- Job: the fixed inner part of a cargo drone's rotor arm, from hub to folding joint.
- Datum: the aircraft's vertical centre axis; distances run out along the arm.
- Hub: two flat decks, 40 mm apart, hold it from above and below. Each has countersunk M4 screws at 108 and 156 mm, 16 mm either side of the arm's axis, reaching 7 mm in.
- Joint: a round socket of 40.1 mm bore, glued on, from 419 mm to its floor at 455 mm. Two 4 mm screws point in at 426 mm, 45° above level on each side.
- Inside: twisted leads sweep a 31 mm circle; a 22.4 mm plug is drawn through. A 34 mm rubber guard lines the inner end.
- Two arms carry a 44 mm antenna on top at 285 mm.
- Keep clear of everything inside 94.6 mm: the hub's plugs are pulled out to there.
- Load: 265 N upward at 942.5 mm.
- Outdoors, in light rain.
- 360 a year.

The hub wants flat faces and the joint wants a round end, so I start from a 40 mm square 6061-T6 profile with a 34 mm round bore. It is sawn to 360 mm and turned only toward the joint.

The round bore passes the leads and leaves 14 mm of metal over each hub screw, enough for blind M4 threads 8 mm deep. A plain square tube would have only its thin wall there to tap.

The turning is a long cone, 56 mm across at 215 mm and 40 mm at 400 mm, so the corners fade out without a step. The round section at 400 mm is the weakest: 265 N × 542.5 mm = 144 N m, over 3,000 mm³, gives 48 MPa. 6061-T6 yields at 240 MPa or more.

Two 4.1 mm holes near the end take the socket's screws. The part is anodised against the weather.

The part in CadQuery (millimetres):

```python
"""Root arm. z runs out along the arm from the aircraft's centre axis, and x is up."""

from math import cos, radians, sin
import cadquery as cq

FOLD_R = 467
TUBE_D = 40
ROOT_SQUARE, ROOT_CORNER, ROOT_START = 40, 2, 95
ROOT_BORE = 34                               # runs on through the fold
ROOT_TAPER, ROOT_TAPER_D = (215, 400), 56    # square turns round between these radii
ROOT_SCREWS = [(y, z) for z in (108, 156) for y in (-16, 16)]
SCREW_D, SCREW_DEPTH = 4, 8.1
INNER_FLOOR = 12
SLEEVE_SCREW_X = 41
PIN_D, PIN_DEPTH = 4.1, 4
PITCH = 0.7


def polar(r, angle):
    return r * cos(radians(angle)), r * sin(radians(angle))


ROOT_END = FOLD_R - INNER_FLOOR
ROOT_CUT = [(ROOT_TAPER_D / 2, ROOT_TAPER[0]), (TUBE_D / 2, ROOT_TAPER[1]), (TUBE_D / 2, ROOT_END - 0.5), (TUBE_D / 2 - 0.5, ROOT_END)]

envelope = (
    cq.Workplane("XZ")
    .polyline([(0, ROOT_START), (ROOT_TAPER_D / 2, ROOT_START), *ROOT_CUT, (0, ROOT_END)])
    .close()
    .revolve(360, (0, 0), (0, 1))
)

part = (
    cq.Workplane("XY", origin=(0, 0, ROOT_START))
    .rect(ROOT_SQUARE, ROOT_SQUARE)
    .extrude(ROOT_END - ROOT_START)
    .edges("|Z")
    .fillet(ROOT_CORNER)
    .faces(">Z")
    .workplane()
    .hole(ROOT_BORE)
    .intersect(envelope)
)

# A blind thread's core is drilled on, for the tap's lead.
for s in (-1, 1):
    for d, depth in [(SCREW_D, SCREW_DEPTH), (SCREW_D - PITCH, SCREW_DEPTH + 2 * PITCH)]:
        part = part.cut(
            cq.Workplane("YZ", origin=(s * ROOT_SQUARE / 2, 0, 0))
            .pushPoints(ROOT_SCREWS)
            .circle(d / 2)
            .extrude(-s * depth)
        )

for angle in (45, -45):
    seat = cq.Plane(
        origin=(*polar(TUBE_D / 2, angle), FOLD_R - SLEEVE_SCREW_X),
        xDir=(0, 0, 1),
        normal=(*polar(1, angle), 0),
    )
    part = part.cut(cq.Workplane(seat).circle(PIN_D / 2).extrude(-PIN_DEPTH))

result = part
```
